Each blade of a small tail rotor ends in an open section: a hollow metal spar in front, foam and thin skins behind. This part closes it. Datum: the blade's end face, 498 mm from the rotor's axis, and its leading edge.

- Outline: 100 mm chord, 12 mm thick. Half-elliptical nose 18 mm long, parallel to 46 mm, then tapering to 0.7 mm at 93 mm.
- The spar's cavity runs from 15 to 37.6 mm behind the leading edge and is 8.2 mm high, with a rounded front. It is free for at least 60 mm inward.
- The part may reach 15 mm beyond the end face.
- 2,520 rpm; it must never come off.
- Rain and dust.
- Two per aircraft, 40 a year.

At 2,520 rpm the tip sees about 3,500 g, so the first aim is low mass and the second a generous bond. Powder-printed PA12 gives both, follows the blade's outline closely and needs no mould for 40 pieces.

The cap is solid, 12 mm long, with the blade's own section but for the trailing edge: 0.7 mm would print too frail, so the cap is 1.1 mm thick there and stands 0.2 mm proud on each side. From it a plug 18 mm wide and 8 mm high reaches 24 mm into the spar. That leaves 0.1 mm for adhesive above and below. Prints vary by up to 0.2 mm, so each plug is sanded down to 8.0 mm where it is thicker, then tried in its spar. It must slide in with play, or the adhesive is wiped off. The plug stands just clear of the cavity's rounded front.

The part weighs about 13 g and pulls outward with some 460 N. Over the plug's upper and lower faces alone, 850 mm² round the pin's hole, the adhesive sees about 0.5 MPa on average, and 1.4 MPa at the corners, as the pull is off centre. The cap's own share is 350 N, and its centre of mass lies 12.3 mm behind the plug's middle, so it also bends the plug. At its root the plug carries at most 350 / 144 + 350 × 12.3 / 432 = 12 MPa, about a quarter of PA12's strength. The cap's face is glued to the blade's end too, which shuts out water. Paint covers the print's grain.

With glue alone, a poor bond, which cannot be seen, would let the part fly off. So a 3 mm hole runs through spar and plug, 12 mm inside the end face and 27.4 mm behind the leading edge. The print is made without it: it is drilled through both once the glue is hard, and a spring pin 3 x 12 is glued in there, flush. The blade's designer is asked to show the same 3 mm hole in the spar, 486 mm from the rotor's axis. Should the bond fail, the off-centre pull tips the cap about the pin until its nose bears on the blade's end, some 27 mm ahead of the pin, with 350 × 12.3 / 27 = 160 N. The pin then presses on the plug with (460 + 160) / (3 × 8) = 26 MPa, about half of PA12's strength, which it bears.

The part in CadQuery (millimetres):

```python
"""Tail tip. The origin lies in the blade's end face, 26 mm behind the leading edge and at half the thickness; x runs aft, y outward along the blade."""

import cadquery as cq

THICK = 12
CHORD = 100
AXIS = 26
NOSE = 18
VOID_END = 37.6
SKIN = 0.3
SKIN_LINE = [(46, 5.85), (93, 0.2)]
TIP = 12
SKIN_BEND = 40
PLUG = (18, 8)
TIP_PIN = 3  # a spring pin 3 x 12 holds the tip should its glue fail

# An elliptical nose, then the given corners (chord, height) above and below
bend = (SKIN_LINE[0][0] - AXIS, SKIN_LINE[0][1] + SKIN / 2)
tail = (SKIN_LINE[1][0] - AXIS, 0.55)
end = (CHORD - AXIS, 0.55)

tip = (
    cq.Workplane("XZ")
    .moveTo(NOSE - AXIS, THICK / 2)
    .ellipseArc(NOSE, THICK / 2, 90, 180)
    .ellipseArc(NOSE, THICK / 2, 180, 270)
    .lineTo(bend[0], -bend[1])
    .lineTo(tail[0], -tail[1])
    .lineTo(end[0], -end[1])
    .lineTo(*end)
    .lineTo(*tail)
    .lineTo(*bend)
    .close()
    .extrude(-TIP)
    .edges("|Y")
    .edges(cq.selectors.BoxSelector((bend[0] - 1, -1, -THICK), (tail[0] + 1, TIP + 1, THICK)))
    .fillet(SKIN_BEND)
)

wide, high = PLUG
plug = (
    cq.Workplane("XY", origin=(VOID_END - AXIS - 1.2 - wide / 2, -TIP, 0))
    .box(wide, 2 * TIP, high)
    .faces(">Z")
    .workplane()
    .hole(TIP_PIN)  # left out of the print; drilled through spar and plug once the glue is hard
)

result = tip.union(plug)
```
